Between each side of a hanging control cabinet and the steel leg that holds it there is a gap of nominally 2 mm, which welding can turn into anything from 0.5 to 3 mm. This part fills the gap so that tightening doesn't bend the cabinet's thin wall; it must go in from the front when the two M8 bolts, 68 mm apart on a level line, are already in place but loose. The leg is 112 mm wide, with the bolts 22 mm from its edges and 25 mm above its lower end, each side carries 200 N, and 120 are needed a year.

Because the bolts are already in, closed holes won't do. A single 10 mm slot, open at one end, slides over both 8 mm bolts until its round end meets the front one.

The plate is 98 × 30 mm. That leaves 10 mm of metal above and below the slot to take the clamping force, and it stays inside the leg's outline. Corners of 4 mm radius make it easy to feed in.

The nominal piece is 2 mm thick. The same outline cut from thinner or thicker sheet covers the rest of the range, so the fitter picks one by trying it. Laser cutting needs no tool for that. Galvanised sheet needs no paint, which would squeeze out under the bolts and let them loosen.

CAD program (FreeCAD, mm):

```python
"""Yoke shim."""

import FreeCAD as App
import Part
from FreeCAD import Vector

SHIM_T = 2  # a welded fork is this much wider, on each side, than what goes into it; a slotted shim, picked from 0.5 to 3, fills the gap
YOKE_BOLT_Y = (-440, -372)


def slot(start, end, wide, deep):
    """A slot along x, square at start and round about end."""
    r = wide / 2
    a, b = Vector(start, -r, 0), Vector(end, -r, 0)
    c, e = Vector(end, r, 0), Vector(start, r, 0)
    wire = Part.Wire([
        Part.LineSegment(a, b).toShape(),
        Part.Arc(b, Vector(end + r, 0, 0), c).toShape(),
        Part.LineSegment(c, e).toShape(),
        Part.LineSegment(e, a).toShape(),
    ])
    return Part.Face(wire).extrude(Vector(0, 0, deep))


bolts = YOKE_BOLT_Y
d = 8
wide = 30

half = (bolts[1] - bolts[0]) / 2
shim = Part.makeBox(2 * half + wide, wide, SHIM_T, Vector(-half - wide / 2, -wide / 2, 0))
corners = [e for e in shim.Edges if e.BoundBox.ZLength > SHIM_T / 2]
shim = shim.makeFillet(4, corners)
shim = shim.cut(slot(-half - wide, half, d + 2, SHIM_T))

result = shim.removeSplitter()
Part.show(result)
```
